A 68.9 mm rotator shaft hangs a plate grab and its load, 38 kN together, from this part by a 25 mm cross pin. Heights count from the top of the 15.9 mm flange that it is welded to, which has an 84.4 mm hole: the pin lies at 36 mm, the shaft reaches from above down to 3 mm, and two hose fittings, 22 mm across their corners, leave the shaft at 86 mm toward opposite sides, each 14 mm off the middle. The rotator has to come off on site with simple tools, in dirt and rain. Sixty are needed yearly.

The shape is round except for its holes and one notch, so it is turned from hollow S355 bar, which also welds readily to the flange.

The bore is 69.5 mm. That is 0.6 mm of play, so that some is left once the flange's weld has shrunk the bore, and a dirty shaft still slides out. With 107 mm outside, the wall is 18.75 mm, and the pin presses on it with 37,900 / (2 × 25 × 18.75) = 40 MPa.

An 84 mm spigot, 12 mm long, centres the socket in the flange and stops short of its underside. The body is 84 mm high. The fittings reach down to 75 mm, so a notch 60 mm wide and 12 mm deep runs across the top and lets them out with 3 mm to spare.

The pin holes are drilled through on two axes at 90°. The bore's top edge is chamfered to lead the shaft in.

The model, in CadQuery:

```python
"""Socket."""

import cadquery as cq

T16 = 15.88
LEAD = 1

PIVOT_Z = 911
SADDLE_TOP = 315
SOCKET_D, SOCKET_H, SOCKET_SPIGOT_D, SOCKET_SPIGOT, NOTCH_W, NOTCH = 107, 84, 84, 12, 60, 12
SOCKET_Z = PIVOT_Z + SADDLE_TOP + T16
STEM_D = 69  # the 69 mm standard shaft of rotators
SOCKET_BORE = STEM_D + 0.5  # outlasts the weld's shrinkage
CROSS_PIN_D = 25
CROSS_PIN_Z = 1278


def cross_hole(plane):
    return (
        cq.Workplane(plane, origin=(0, 0, CROSS_PIN_Z - SOCKET_Z))
        .circle(CROSS_PIN_D / 2)
        .extrude(SOCKET_D, both=True)
    )


socket = (
    cq.Workplane("XY")
    .circle(SOCKET_D / 2)
    .extrude(SOCKET_H)
    .faces(">Z")
    .edges()
    .chamfer(3)
    .faces("<Z")
    .workplane()
    .circle(SOCKET_SPIGOT_D / 2)
    .extrude(SOCKET_SPIGOT)
    .faces("<Z")
    .edges()
    .chamfer(LEAD)
    .faces("<Z")
    .workplane()
    .hole(SOCKET_BORE)
    .faces(">Z")
    .edges(cq.selectors.RadiusNthSelector(0))
    .chamfer(LEAD)
)

# lets the hose fittings out
socket = socket.cut(cq.Workplane("XY", origin=(0, 0, SOCKET_H)).box(2 * SOCKET_D, NOTCH_W, 2 * NOTCH))

socket = socket.cut(cross_hole("YZ")).cut(cross_hole("XZ"))

result = socket
```
